Short braces tie the arms of a drone together and carry its landing legs. This part ends a brace, which is a tube of 20 mm with a 17 mm bore, and bolts it under a flat ear on the arm. The datum is the axis of the ear's upright M4 bolt. The ear's lower face is 2.5 mm above the tube's axis. The ear is 22 mm wide, 4 mm thick and reaches 6 mm past the bolt; the tube leaves it level, 30 degrees off the ear's own direction. Toward the arm the ear's lower face is flat for 6.7 mm from the bolt, then curves down into its clamp at a radius of 3.5 mm. The tube's end is 18 mm from the bolt. Gusts and hard landings put up to 125 N on the bolt, up or down. It works in spray, and 1,200 are needed a year.

The part has to change from a round tube to a flat joint, so I turn it in one piece from 6061-T6 bar and mill two flats. That leaves a tongue 5 mm thick, centred on the tube's axis, whose top meets the ear at 2.5 mm.

The plug is 16.7 mm across and 20 mm long. It leaves 0.15 mm all round in the 17 mm bore for adhesive, which spares the thin tube any holes here. A 20 mm shoulder, 4 mm thick, stops the tube.

The ear's corner lies 10.7 mm from the bolt along the tube. The shoulder stands higher than the ear's lower face, so it must start beyond that corner; at 14 mm it clears by about 3 mm.

The tongue's other end has to stay on the ear's flat. If it runs 7 mm behind the bolt, half the tongue's width, its top corners, 3.1 mm to each side, reach up to 7 x cos 30° + 3.1 x sin 30° = 7.6 mm toward the arm. That is 0.9 mm past the ear's flat, where the curve is already 0.1 mm lower, so the tongue cannot seat flat. I therefore end it 5.5 mm behind the bolt, with a 3 mm bevel; the corners reach 5.5 x cos 30° + 3.1 x sin 30° = 6.3 mm and clear the curve by 0.4 mm.

Taken as free to tip at the bolt, the tongue bends most at the shoulder: 125 x 14 = 1,750 N mm on about 56 mm³, or 31 MPa. Anodising protects it from the spray.

The part in build123d (millimetres):

```python
"""Brace end."""

from build123d import *

def hole(at, along, d, depth, **more):
    """A hole from its mouth. tap, tap_depth, pitch, ream, countersink, counterbore (d, depth), blind and flat (bottom) say more."""
    return dict(at=tuple(at), along=tuple(along), d=d, depth=depth, **more)


DOWN = (0, 0, -1)
BOTH = (1, -1)
M4_CLEAR = 4.5
BRACE_END = (20, 17, 14, 5, 14, 4, 20)
TONGUE_BACK = 5.5  # from the bolt to the tongue's end, whose corners stay on the flat of the ear


def through(spots, top, thick, d, **more):
    return [hole((x, y, top), DOWN, d, thick, **more) for x, y in spots]


def tube_end_profile(size):
    d, bore, tongue, _, neck, collar, plug = size
    return [(tongue / 2 - 3, -TONGUE_BACK), (tongue / 2, 3 - TONGUE_BACK), (tongue / 2, neck), (d / 2 - 1, neck), (d / 2, neck + 1), (d / 2, neck + collar),
            (bore / 2 - 0.15, neck + collar), (bore / 2 - 0.15, neck + collar + plug - 1), (bore / 2 - 0.6, neck + collar + plug)]


def tube_end_holes(size):
    return through([(0, 0)], size[3] / 2, size[3], M4_CLEAR)


def outline(points, plane=Plane.XY, r=0):
    with BuildSketch(plane) as sketch:
        with BuildLine():
            Polyline(*points, close=True)
        make_face()
        if r:
            fillet(sketch.vertices(), r)
    return sketch.sketch


def half_section(outside, inside=None, axis="Z"):
    """The face between two profiles of (radius, place along the axis), to be revolved."""
    points = [*outside, *(inside or [(0, outside[0][1]), (0, outside[-1][1])])[::-1]]
    plane = {"X": Plane.YX, "Y": Plane.XY, "Z": Plane.XZ}[axis]
    return outline([p for p, q in zip(points, points[1:] + points[:1]) if p != q], plane)


def cut_holes(holes):
    """Cuts holes from the piece that is being built; threads are drawn at their major diameter."""
    tools = []
    for h in holes:
        at = Plane(origin=Vector(h["at"]) - Vector(h["along"]) * 0.01, z_dir=h["along"])
        tools.append(Solid.make_cylinder(h.get("ream", h["d"]) / 2, h["depth"] + 0.02, at))
        if "tap" in h:
            tools.append(Solid.make_cylinder(h["tap"] / 2, h.get("tap_depth", h["depth"]) + 0.02, at))
        if "counterbore" in h:
            tools.append(Solid.make_cylinder(h["counterbore"][0] / 2, h["counterbore"][1] + 0.01, at))
        if "countersink" in h:
            tools.append(Solid.make_cone(h["countersink"] / 2, 1, h["countersink"] / 2 - 1, at))
    if tools:
        add(tools, mode=Mode.SUBTRACT)


def block(x, y, z, mode=Mode.ADD):
    """A box from three (from, to) pairs."""
    add(Solid.make_box(*(abs(b - a) for a, b in (x, y, z)), Plane((min(x), min(y), min(z)))), mode=mode)


size = BRACE_END

_, _, tongue, thick, neck, _, _ = size
with BuildPart() as part:
    revolve(half_section(tube_end_profile(size), axis="X"), Axis.X)
    for s in BOTH:
        block((-tongue, neck), (-tongue, tongue), (thick / 2 * s, tongue * s), Mode.SUBTRACT)
    cut_holes(tube_end_holes(size))

result = part.part
```
